Carries the electronics box behind a panning water cannon and forms the closed back of that box. Datum: the centre of the mounting pattern on the cannon's housing; x across, z up. The plate stands upright.

- Housing: flat pad, 56 mm high and wider than 64 mm, with M5 threads at x ±18, z ±20.
- Box: open side 130 × 166 mm, centred at z 181, sealed by a foam ring 132 × 168 mm. M4 screws come through from the plate's side on a 114 × 150 mm rectangle.
- Circuit board inside, on M3 standoffs with 5 mm studs, on a 90 × 110 mm rectangle about the same centre.
- Box with contents up to 2 kg; shocks of 5 g, so 100 N.
- Hose spray; hands reach round it in service.
- 100 a year.

One flat plate can be both bracket and back wall, so I laser-cut it from 4 mm 5052-H32 and powder-coat it. Without bends it gives the foam an even face.

The foot is 64 mm wide. A shock away from the cannon lifts it off the pad's top edge, so 100 N at the box's centre bends it at the upper screws with 100 × 161 = 16.1 N m. Their two holes leave 53 × 4 mm there, and that gives 114 MPa, about six tenths of the 193 MPa at which this sheet yields. 3 mm would give 203 MPa and stay bent.

From the foot the outline widens to 134 mm, 1 mm beyond the foam ring on each side. It does so below the box, so the whole ring lies on metal.

The M3 holes are tapped straight into the plate, with eight turns in 4 mm. They go right through to the wet side inside the foam ring, because a 5 mm stud leaves no room for a blind hole, and spray would creep in along dry threads. So I fit the standoffs' studs with a sealing thread lock, all round and over the plate's whole thickness. It must cure before the box meets a hose, and a standoff that has been turned is taken out, cleaned and sealed anew. The box's screws pass 4.5 mm holes and the mounting screws 5.5 mm holes. The outline is broken by 0.3 mm for hands and paint.

The part in CadQuery (millimetres):

```python
"""Box plate, drawn lying flat: y is the brief's z, and the face at z = 0 lies on the housing's pad."""

import cadquery as cq


def corners_of(length, width, about=(0, 0)):
    return [(about[0] + i * length / 2, about[1] + j * width / 2) for i, j in ((-1, -1), (1, -1), (1, 1), (-1, 1))]


CLEAR = {3: 3.4, 4: 4.5, 5: 5.5, 6: 6.6, 8: 9, 10: 11, 12: 13, 16: 18}
EDGE_BREAK = 0.3  # brushed onto the cut edges that a hand meets, where a piece is too large to tumble
BOARD_SCREWS = corners_of(90, 110)
PAN_Z = 754
BOX_PLATE = 4
BOX_Z = 935
BOX_SIZE = (130, 166, 66)
BOX_SCREWS, BOX_MOUNT = corners_of(114, 150), corners_of(36, 40)


def make_box_plate(edge=EDGE_BREAK):
    rise, (width, height, _) = BOX_Z - PAN_Z, BOX_SIZE
    half = [(32, -28), (32, 50), (width / 2 + 2, rise - height / 2 - 6), (width / 2 + 2, rise + height / 2 + 14)]
    plate = (
        cq.Workplane("XY")
        .polyline(half + [(-x, y) for x, y in half[::-1]])
        .close()
        .extrude(BOX_PLATE)
        .edges("|Z and (not <Y)")
        .fillet(10)
        .edges("|Z and <Y")
        .fillet(5)
    )
    if edge:
        plate = plate.faces("|Z").edges().chamfer(edge)
    return (
        plate.faces(">Z")
        .workplane(origin=(0, 0, BOX_PLATE))
        .pushPoints(BOX_MOUNT)
        .hole(CLEAR[5])
        .faces(">Z")
        .workplane(origin=(0, rise, BOX_PLATE))
        .pushPoints(BOX_SCREWS)
        .hole(CLEAR[4])
        .faces(">Z")
        .workplane(origin=(0, rise, BOX_PLATE))
        .pushPoints(BOARD_SCREWS)
        .hole(3)  # tapped M3; a sealing thread lock on the standoffs' studs keeps spray out
    )


result = make_box_plate()
```
